This is the drive shaft of a three-pole knife switch, 3,000 a year. x = 0 is the switch's middle; right is positive.

- Bearings, 12.1 mm bore: x = -115 to -112, -5 to 5 and 112 to 115. A sheet with a 13 mm hole lies against the left one, x = -112 to -110.
- Outer crank: 9 mm thick from x = 147.5, bore 11.77 mm with flats 8.47 mm apart, parallel to its arm.
- Two inner cranks, 12.1 mm bore: 5 mm cross pins at x = -46.7 and 33.3, 15° counterclockwise from the outer arm, seen from the left.

It goes in from the right with the outer crank fitted, turns 96° and may shift 1 mm endways. 2.7 kN on the crank's 30 mm arm gives at most 81 Nm, and one inner crank may have to pass it all. Indoors, -60 to +40 °C.

Up to 81 Nm may leave this shaft through one 5 mm cross hole. The plain 12 mm section sees 16 × 81,000 / (π × 12³) = 239 MPa in shear, and the edge of a hole sees several times that. So it is 42CrMo4, turned from bright bar and hardened.

It is 281 mm long. A collar near the left end would stop it sliding in from the right, so two clips in 8 mm grooves straddle the left bearing and its sheet, with 0.7 mm of play. The right bearing leaves it free endways, so the frame's width may vary. No torque passes the grooves.

The right end has flats 8.5 mm apart and is ground to 11.8 mm after hardening, 0.03 mm tight in the crank. The step up to 12 mm stops the crank, and a third clip keeps it on. The pin holes lie 15° from the flats, which sets the angle between the cranks.

The model, in build123d:

```python
"""Shaft. Along z from its right end; x points along the outer crank."""

from math import cos, radians, sin
from build123d import *

def polar(radius, angle):
    return radius * cos(radians(angle)), radius * sin(radians(angle))


PITCH = 80
GAPS = (-PITCH / 2, PITCH / 2)
SHAFT_D = 12
BLOCK_W = 60
INSULATOR_T = 2
PLATE_T = 3
STACK_X = PITCH + BLOCK_W / 2
PLATE_X = STACK_X + INSULATOR_T
FOOT_X = PLATE_X + PLATE_T
LINK_ROOM = 3.4
INNER_ANGLE = 240
HUB_PIN = 5
CROSS_PIN, CROSS_ANGLE = 5, INNER_ANGLE - 180  # the pins lie along the inner cranks' arms
CROSS_PINS_X = [x - LINK_ROOM / 2 - HUB_PIN for x in GAPS]
OUTER_ANGLE = 225
OUTER_T = 3
SHAFT_FLATS = 8.5
CRANK_SEAT = 11.8
DRIVE_X = 152
SHAFT_FROM, SHAFT_TO = -FOOT_X - 5, DRIVE_X + 9
CRANK_X = DRIVE_X - 1.5 * OUTER_T
SHAFT_CLIP = (8, 16, 1)
SHAFT_CLIPS_X = (-FOOT_X - 1.3, -STACK_X + 0.3, CRANK_X + 3 * OUTER_T + 0.4)
SHAFT_END, SHAFT_GROOVE = 0.8, 1.1
SHAFT_GROOVES = [SHAFT_TO - x - SHAFT_GROOVE for x in SHAFT_CLIPS_X]
UP = (Align.CENTER, Align.CENTER, Align.MIN)


def tube(outside, bore, length):
    with BuildPart() as piece:
        Cylinder(outside / 2, length, align=UP)
        Hole(bore / 2)
    return piece.part


def rod(d, length, end):
    with BuildPart() as piece:
        Cylinder(d / 2, length, align=UP)
        chamfer(piece.edges().filter_by(GeomType.CIRCLE), end)
    return piece.part


def double_d(under):
    with BuildSketch() as hole:
        Circle((CRANK_SEAT - under) / 2)
        Rectangle(SHAFT_D, SHAFT_FLATS - under, mode=Mode.INTERSECT)
    return hole.sketch


with BuildPart() as shaft:
    add(rod(SHAFT_D, SHAFT_TO - SHAFT_FROM, SHAFT_END))
    ring = tube(2 * SHAFT_D, SHAFT_CLIP[0], SHAFT_GROOVE)
    with Locations([(0, 0, z) for z in SHAFT_GROOVES]):
        add(ring, mode=Mode.SUBTRACT)
    with BuildSketch():
        Circle(SHAFT_D)
        add(double_d(0), mode=Mode.SUBTRACT)
    extrude(amount=SHAFT_TO - CRANK_X, mode=Mode.SUBTRACT)
    with Locations([Plane((0, 0, SHAFT_TO - x), z_dir=polar(1, CROSS_ANGLE - OUTER_ANGLE)) for x in CROSS_PINS_X]):
        Hole(CROSS_PIN / 2)

result = shaft.part
```
